Design the link between shoulder and elbow of a 4 kg robot arm. Datum: shoulder axis and middle plane; x points rearward, z to the elbow axis at 275 mm. The belt side is -y.

- Shoulder: turns between cheeks 93 mm apart. Belt side: reducer with 90 mm body and 110 mm flange, seated 32 mm out, twelve M4 on 102. Other side: 52 × 7 bearing behind a 55 × 5 seal.
- Turret stops, 39.5 to 54 mm out on the belt side, at 3° and 238° from x, radii 64 to 81, must halt it at about 81° back and 127° forward.
- Elbow: a hub 108 mm wide turns inside. Both sides take a 56 mm pilot and six M4 on 65, seated 62.5 mm out.
- The elbow's stop lug, radii 55 to 65, reaches 61.5 mm out on the belt side. With the forearm square to this link it lies at 147.5° to 171.5° from x, with a 3 mm buffer at each end. The link must halt it at about 51° down and 189° up and over.
- A motor, 60 mm square and 90 long, lies across at (20, 139), its face 62.5 mm out.
- A cable bundle comes in through the shoulder bearing at about 22 mm. The motor's two cables leave it there, and it runs on to the elbow at 15 mm, away from the belt.

Peak shoulder torque is 204 N m. Total width with side covers: 176 mm, or 182 mm over their hose-clip bosses. Dust and splashes. 300 a year.

The link has to be a bearing housing, a motor case and a cable duct at once. A hollow casting does this in one piece: A356-T6, sand cast round cores, then milled from both sides.

The lower hub is 90 mm wide and leaves 1.5 mm to each cheek. Above it a closed waist, 88.5 × 67 mm with 4.5 mm walls, carries the torque. At 204 N m it sees about 6 MPa (204,000 / 32,600 mm³), so castability sets the wall.

The upper end opens into a fork. Its inner faces stand 55.5 mm out, 1.5 mm from the elbow's hub, and each cheek is 7 mm thick at the joint's seat. A window in the belt-side web lets the motor in from outside. The sides are open for belt and cables, with a milled rim and six M4 bosses for each cover.

A cast lug between radii 69.5 and 79.5 mm meets the turret's stops. It has room for a 3 mm buffer at each end.

CAD program (CadQuery, mm):

```python
"""Upper arm."""

import math
import cadquery as cq

ARM_LENGTH = 275
WALL, COVER_WALL, FLOOR = 4.5, 3.5, 6
STOCK = 2
DRAFT = 1.2
SLOPE = math.tan(math.radians(DRAFT))
GASKET = 0.8  # 1 mm sheet, squeezed
LEAD_IN = 0.5
THREAD_DEPTH = {3: 7, 4: 8.5, 8: 12}


class MARK:  # zero slots for the gauge key
    wide = 3


class DOWEL:  # only the seat is used here: a plain 3 mm dowel in it clocks the elbow's drive flange
    seat = 2.97


class FRAME_60:
    side = 60
    corner = 9


SLIDE, PLATE_PAD = 1.5, 10  # how far the motor plates slide each way, and the pads under their screws


class HTD5:
    pitch = 5
    teeth = 32


class BELT_J3:
    form = HTD5
    teeth = 87
    driven = 32
    angle = -81.5


class UNIT_J2:
    od = 110
    seat = 13
    pcd = 102
    n = 12
    m = 4
    body = 90
    thread = 9


class FORK_J2:
    unit = UNIT_J2
    hub = 45


class FORK_J3:
    cheek = 55.5
    seat = 62.5
    bore = 56
    rim = 73
    pcd = 65
    n = 6
    m = 4


RIM_ROOM = 0.6


class BIG_SUPPORT:
    fork = FORK_J3
    od = 52
    wide = 7
    sunk = 6
    seal = 55
    seal_wide = 5
    shoulder = 48
    boss = 63
    boss_deep = 18


SEAT_PRESS = 0.01  # each bearing is tight on one ring only


class J2_GAUGE:  # a pin through the cable cheek into the arm sets J2's zero
    angle = 60
    r = (58, 66)
    boss = 10
    d = 4
    deep = 8


HUB_R = 61
NECK_ROWS = [(15, -57, 57, 41, 14), (35, -48, 57, 36, 9), (55, -38, 57, 33, 7), (75, -31.5, 57, 33.5, 7), (95, -28, 58, 39, 8),
             (115, -26.5, 59, 48, 9), (135, -26.5, 60, 53, 8), (155, -27, 60, 54, 7), (172, -28, 60, 54, 7)]  # z, front, back, half width, corner


class ARM:
    top_r = 50
    low_r = 45
    front_r = 340
    back_r = 520
    rim = 72
    face = 88
    m = 4
    boss = 11


ARM_SCREWS = [(-40, 262), (-18, 145), (16, 101), (58, 146), (43.5, 268), (4, 318)]
SADDLE = [(-50, 146), (-27, 160), (-8, 172), (30, 187), (90, 183)]


class SCOOP:
    r = 95
    start = (-28, 101)
    lean = 10.5


class J2_LUG:
    r = (69.5, 79.5)
    angle = (86, 109)
    root = 30
    out = 52


class J3_TRACK:
    r = (53, 67)
    angles = [(-44.5, 12), (200, 225.5)]  # their ends are the stop faces
    out = 62.5


class J3_STOP:
    r = (54, 66)
    long = 16
    inner = 53
    out = 62


class J3_TAB:  # carries the arm's half of J3's zero slot
    r = (45, 54)
    angles = (84, 96)
    out = 61


class J3_PLATE_HOLES:  # from the motor; inside the belt's loop, where a key reaches them
    along = (52, 84)
    across = 14


class ARM_CLAMP:
    at = (20, 193)
    turn = 0
    pad = 68
    thread = 8.5


class J2_MARKS:
    angles = (152, 172)
    d = 4
    deep = 4


J3_MARK_Z = (52.5, 61)


class CLAMP:
    band = 12
    holes = 36


SIDE = "XZ"
CENTRE = [(0, 0)]


def polar(r, angle, about=(0, 0)):
    return about[0] + r * math.cos(math.radians(angle)), about[1] + r * math.sin(math.radians(angle))


def circle_of(pcd, count, start=0, about=(0, 0)):
    return [polar(pcd / 2, start + k * 360 / count, about) for k in range(count)]


def outline(points, grow=0):
    """A polygon, its points given anticlockwise, with its sides moved out by grow."""
    corners = [cq.Vector(x, z) for x, z in points]
    sides = [(b - a).normalized() for a, b in zip(corners, corners[1:] + corners[:1])]
    normals = [cq.Vector(side.y, -side.x) for side in sides]
    moved = [p + (m + n) * (grow / (1 + m.dot(n))) for p, m, n in zip(corners, normals[-1:] + normals[:-1], normals)]
    return cq.Workplane(SIDE).polyline([(p.x, p.y) for p in moved]).close()


def oblong(a, b, grow=0):
    return outline([(a[0], b[0]), (a[1], b[0]), (a[1], b[1]), (a[0], b[1])], grow)


def discs(d, at=CENTRE):
    return cq.Workplane(SIDE).pushPoints(at).circle(d / 2)


def slot(a, b, wide):
    middle = ((a[0] + b[0]) / 2, (a[1] + b[1]) / 2)
    angle = math.degrees(math.atan2(b[1] - a[1], b[0] - a[0]))
    return cq.Workplane(SIDE).pushPoints([middle]).slot2D(math.dist(a, b) + wide, wide, angle)


def sector(radii, angles, about=(0, 0), grow=0):
    inner, outer = radii[0] - grow, radii[1] + grow
    start, end = angles
    middle = (start + end) / 2
    inner_turn, outer_turn = (math.degrees(math.asin(grow / r)) for r in (inner, outer))
    return (
        cq.Workplane(SIDE)
        .moveTo(*polar(inner, start - inner_turn, about))
        .threePointArc(polar(inner, middle, about), polar(inner, end + inner_turn, about))
        .lineTo(*polar(outer, end + outer_turn, about))
        .threePointArc(polar(outer, middle, about), polar(outer, start - outer_turn, about))
        .close()
    )


def prism(profile, start, end, far=None):
    """Extrudes the profile from one height over the side plane to another, where it may end in the profile far."""
    near = profile.translate((0, -start, 0)).vals()
    if far:
        solids = [cq.Solid.makeLoft([a, b]) for a, b in zip(near, far.translate((0, -end, 0)).vals())]
    else:
        solids = [cq.Solid.extrudeLinear(wire, [], cq.Vector(0, start - end, 0)) for wire in near]
    return cq.Workplane(obj=cq.Compound.makeCompound(solids))


def tapered(draw, start, end):
    """A prism with draft; draw(grow) gives its profile, grown by that much."""
    return prism(draw(0), start, end, draw(-SLOPE * abs(end - start)))


def holes(body, d, start, end, at=CENTRE):
    return body.cut(prism(discs(d, at), start, end))


def seat(body, d, mouth, floor, at=CENTRE):
    """A bore with its lead-in."""
    body = holes(body, d, mouth, floor, at)
    return body.cut(prism(discs(d + 2 * LEAD_IN, at), mouth, mouth + math.copysign(LEAD_IN, floor - mouth), discs(d, at)))


def drafted(draw, half):
    """A side outline drawn out both ways from the parting plane, with draft."""
    return tapered(draw, 0, half).mirror("XZ", union=True)


def pitch_radius(form, teeth):
    return teeth * form.pitch / (2 * math.pi)


def centres(belt):
    """Distance between the pulleys of a belt."""
    big, small = pitch_radius(belt.form, belt.driven), pitch_radius(belt.form, belt.form.teeth)
    free = belt.teeth * belt.form.pitch - math.pi * (big + small)
    return (free + math.sqrt(free ** 2 - 8 * (big - small) ** 2)) / 4


J3_AT = (0, ARM_LENGTH)
J3_MOTOR_AT = polar(centres(BELT_J3), BELT_J3.angle, J3_AT)
J3_PLATE_SCREWS = [polar(side * J3_PLATE_HOLES.across, BELT_J3.angle + 90, polar(-along, BELT_J3.angle, J3_MOTOR_AT)) for along in J3_PLATE_HOLES.along for side in (1, -1)]


def clamp_holes(clamp):
    return circle_of(CLAMP.holes, 2, clamp.turn, clamp.at)


def fork_screws(fork, at=(0, 0)):
    return circle_of(fork.pcd, fork.n, 0, at)


def fork_dowel(fork, at=(0, 0)):
    return [polar(fork.pcd / 2, 180 + 180 / fork.n, at)]


def cheek_pads(core, fork, support, at):
    """In a core: the pads for the drive flange and the journal, and the cored bores through them."""
    for side, flange in ((1, fork), (-1, support.fork)):
        core = core.cut(prism(discs(flange.rim - 1, [at]), side * (fork.cheek + 1), side * (fork.seat + STOCK)))
        core = core.union(prism(discs(flange.bore - 2 * STOCK, [at]), side * (fork.cheek - 1), side * (fork.seat + STOCK + 1)))
    return core


def cheek_seats(body, fork, support, at, rim):
    """Machines both cheeks of a fork."""
    for side, flange in ((1, fork), (-1, support.fork)):
        body = holes(body, flange.rim + RIM_ROOM, side * fork.seat, side * rim, [at])
        body = seat(body, flange.bore, side * fork.seat, side * (fork.cheek - 1), [at])
        body = holes(body, flange.m, side * fork.seat, side * (fork.cheek - 1), fork_screws(flange, at))
    return holes(body, DOWEL.seat, fork.seat, fork.cheek - 1, fork_dowel(fork, at))  # the dowel is pressed into the cheek


def small_pads(core, points, level):
    """In a core: pads with stock for the screws of a motor plate."""
    return core.cut(prism(discs(PLATE_PAD, points), level - 2, level + STOCK - 0.5))


def small_seats(body, points, m, level, through):
    body = holes(body, PLATE_PAD + 1, level, level + STOCK, points)
    return holes(body, m, level, through, points)


def clamp_pad(core, clamp, fork):
    """In a core: the rib that the harness is clamped on."""
    return core.cut(prism(slot(*clamp_holes(clamp), CLAMP.band), -fork.cheek - 1, -clamp.pad - STOCK + 0.5))


def clamp_seat(body, clamp):
    body = body.cut(prism(slot(*clamp_holes(clamp), CLAMP.band + 4), -clamp.pad, -clamp.pad - STOCK))
    return holes(body, 4, -clamp.pad, clamp.thread - clamp.pad, clamp_holes(clamp))


def hub_rings(core, fork, support):
    """In a core: the rings that carry a reducer and its support bearing, and the cored bores through them."""
    unit, out = fork.unit, fork.hub + STOCK + 1
    return (
        core
        .cut(prism(discs(unit.od + 12), fork.hub - unit.seat - unit.thread, out))
        .cut(prism(discs(support.boss), support.boss_deep - fork.hub, -out))
        .union(prism(discs(unit.body - 2 * STOCK), fork.hub - unit.seat - 10, out))
        .union(prism(discs(unit.od - STOCK), fork.hub - unit.seat + STOCK, out))
        .union(prism(discs(support.shoulder), support.boss_deep + 1 - fork.hub, -out))
    )


def hub_faces(body, fork, support, reach):
    """Machines the two sides of a hub, out to the radius reach, and the support bearing's seat."""
    for side in (1, -1):
        body = holes(body, 2 * reach, side * fork.hub, side * (fork.hub + STOCK + 1))
    body = seat(body, support.seal, -fork.hub, support.seal_wide + 0.5 - fork.hub)
    return seat(body, support.od - SEAT_PRESS, support.seal_wide + 0.5 - fork.hub, support.sunk + support.wide - fork.hub)


def hub_seats(body, fork, support, reach):
    unit, level = fork.unit, fork.hub - fork.unit.seat
    body = hub_faces(body, fork, support, reach)
    body = seat(body, unit.od + 1, fork.hub, level)
    body = seat(body, unit.body, level, level - 10)
    return holes(body, unit.m, level, level - unit.thread, circle_of(unit.pcd, unit.n))


def motor_window(frame, at, turn, deep):
    side = frame.side + 2 * SLIDE + 2
    window = cq.Workplane(SIDE).rect(side, side).extrude(deep).edges("|Y").fillet(frame.corner + 2)
    return window.rotate((0, 0, 0), (0, -1, 0), turn).translate((at[0], 0, at[1]))


def stop_lug(lug):
    return tapered(lambda grow: sector(lug.r, lug.angle, grow=grow), lug.root, lug.out)


def gauge_ends(about=(0, 0)):
    return [polar(r, J2_GAUGE.angle, about) for r in J2_GAUGE.r]


def arm_outline(grow=0):
    """The cheek round J3 and its motor: two circles, a hollow front and a full back."""
    top, low = cq.Vector(*J3_AT), cq.Vector(*J3_MOTOR_AT)
    span, along = (low - top).Length, (low - top).normalized()
    ends = []
    for radius, sign in ((ARM.front_r, 1), (ARM.back_r, -1)):
        to_top, to_low = radius + sign * ARM.top_r, radius + sign * ARM.low_r
        reach = (to_top ** 2 - to_low ** 2 + span ** 2) / (2 * span)
        centre = top + along * reach + cq.Vector(along.y, -along.x) * math.sqrt(to_top ** 2 - reach ** 2)
        ends.append([centre + (p - centre).normalized() * (radius - sign * grow) for p in (top, (top + low) * 0.5, low)])
    front, back = ends
    return (
        cq.Workplane(SIDE)
        .moveTo(front[0].x, front[0].y)
        .threePointArc(front[1], front[2])
        .threePointArc(low + along * (ARM.low_r + grow), back[2])
        .threePointArc(back[1], back[0])
        .threePointArc(top - along * (ARM.top_r + grow), front[0])
        .close()
    )


def neck(inset):
    sections = []
    for z, front, back, half, corner in NECK_ROWS[:-1] if inset else NECK_ROWS:
        front, back, half = front + inset * (1.2 if z < 60 else 1), back - inset, half - inset * (1.1 if z > 90 else 1)
        lean = half * SLOPE
        points = [(front, 0), (front + lean, -half), (back - lean, -half), (back, 0), (back - lean, half), (front + lean, half)]
        section = cq.Face.makeFromWires(cq.Wire.makePolygon([cq.Vector(x, y, z) for x, y in points], close=True))
        section = section.fillet2D(max(corner - inset, 3), [v for v in section.Vertices() if abs(v.Y) > 1])
        sections.append(section.outerWire())
    return cq.Workplane(obj=cq.Solid.makeLoft(sections))


J3_STOPS = [(J3_TRACK.angles[0][0] - J3_STOP.long, J3_TRACK.angles[0][0]), (J3_TRACK.angles[1][1], J3_TRACK.angles[1][1] + J3_STOP.long)]


def arm_gap(grow=0):
    """What is open between the cheeks: the room above the saddle, and the scoop that the forearm folds into."""
    half = FORK_J3.cheek + (FLOOR if grow else 0)
    lean = cq.Plane(
        origin=(SCOOP.start[0], 0, SCOOP.start[1]),
        xDir=(0, 1, 0),
        normal=(math.sin(math.radians(SCOOP.lean)), 0, math.cos(math.radians(SCOOP.lean))),
    )
    above = [*SADDLE, (SADDLE[-1][0], 345), (-70, 345), (-70, SADDLE[0][1])]
    gap = cq.Workplane(lean).workplane(offset=-20).moveTo(0, SCOOP.r).circle(SCOOP.r + grow).extrude(100)
    gap = gap.intersect(drafted(lambda more: oblong((-50, 20), (SCOOP.start[1] - 15, 190), more), FORK_J3.cheek - 8))
    gap = gap.union(drafted(lambda more: outline(above, grow + more), half))
    for start, end in J3_TRACK.angles:
        track = sector((J3_TRACK.r[0] - grow, J3_TRACK.r[1] + grow), (start - grow, end + grow), J3_AT)
        gap = gap.union(prism(track, FORK_J3.cheek - 1, J3_TRACK.out + (COVER_WALL if grow else 0)))
    for angles in [] if grow else J3_STOPS:
        gap = gap.cut(prism(sector(J3_STOP.r, angles, J3_AT), J3_STOP.inner, FORK_J3.cheek))
    return gap


def upper_arm_skin():
    stop_r = (J3_STOP.r[0] - 2, J3_STOP.r[1] + 0.5)
    stop_angles = (J3_STOPS[1][0] - 1, J3_STOPS[1][1] + 1)
    return (
        drafted(lambda grow: discs(2 * HUB_R + 1 + 2 * grow), FORK_J2.hub + STOCK)
        .union(neck(0))
        .union(drafted(lambda grow: arm_outline(ARM.rim * SLOPE + grow), ARM.rim + 1))
        .union(stop_lug(J2_LUG))
        .union(tapered(lambda grow: sector(stop_r, stop_angles, J3_AT, grow), J3_STOP.inner - 1, J3_STOP.out))
        .union(tapered(lambda grow: sector(J3_TAB.r, J3_TAB.angles, J3_AT, grow), FORK_J3.cheek - 1, J3_TAB.out))
        .union(tapered(lambda grow: slot(*gauge_ends(), J2_GAUGE.boss + 2 * grow), -J2_LUG.root, 0.5 - FORK_J2.hub))
    )


def upper_arm_room():
    fork = FORK_J3
    web = prism(oblong((-60, 90), (80, 200)), fork.cheek, fork.cheek + FLOOR)
    web = web.cut(motor_window(FRAME_60, J3_MOTOR_AT, BELT_J3.angle, ARM.rim))
    room = (
        prism(arm_outline(-WALL + 0.5), -ARM.rim - 2, ARM.rim + 2)
        .union(neck(WALL))
        .union(prism(discs(2 * (HUB_R - WALL)), WALL - FORK_J2.hub, FORK_J2.hub - WALL))
        .cut(arm_gap(WALL - 0.5))
        .cut(web)
    )
    room = hub_rings(room, FORK_J2, BIG_SUPPORT)
    for side in (1, -1):
        room = room.cut(prism(discs(ARM.boss, ARM_SCREWS), side * (fork.cheek + 1), side * (ARM.rim + 3)))
    room = cheek_pads(room, fork, BIG_SUPPORT, J3_AT)
    room = small_pads(room, J3_PLATE_SCREWS, fork.seat)
    return clamp_pad(room, ARM_CLAMP, fork)


J2_MARK_AT = [polar(HUB_R, angle) for angle in J2_MARKS.angles]
ARM_MARK = [(0, ARM_LENGTH + z) for z in J3_MARK_Z]

fork, face = FORK_J3, ARM.rim - GASKET
arm = upper_arm_skin().cut(arm_gap()).cut(upper_arm_room())
arm = hub_seats(arm, FORK_J2, BIG_SUPPORT, HUB_R + 1)
arm = holes(arm, J2_MARKS.d, FORK_J2.hub, FORK_J2.hub - J2_MARKS.deep, J2_MARK_AT)
for side in (1, -1):
    arm = arm.cut(prism(oblong((-70, 90), (80, 340)), side * face, side * ARM.face))
    arm = holes(arm, ARM.m, side * face, side * (face - THREAD_DEPTH[ARM.m]), ARM_SCREWS)
arm = cheek_seats(arm, fork, BIG_SUPPORT, J3_AT, face)
arm = small_seats(arm, J3_PLATE_SCREWS, 4, fork.seat, fork.cheek)
arm = clamp_seat(arm, ARM_CLAMP)
arm = holes(arm, J2_GAUGE.d, -FORK_J2.hub, J2_GAUGE.deep - FORK_J2.hub, gauge_ends()[1:])
arm = arm.cut(prism(slot(*ARM_MARK, MARK.wide), fork.cheek, J3_TAB.out))

result = arm
```
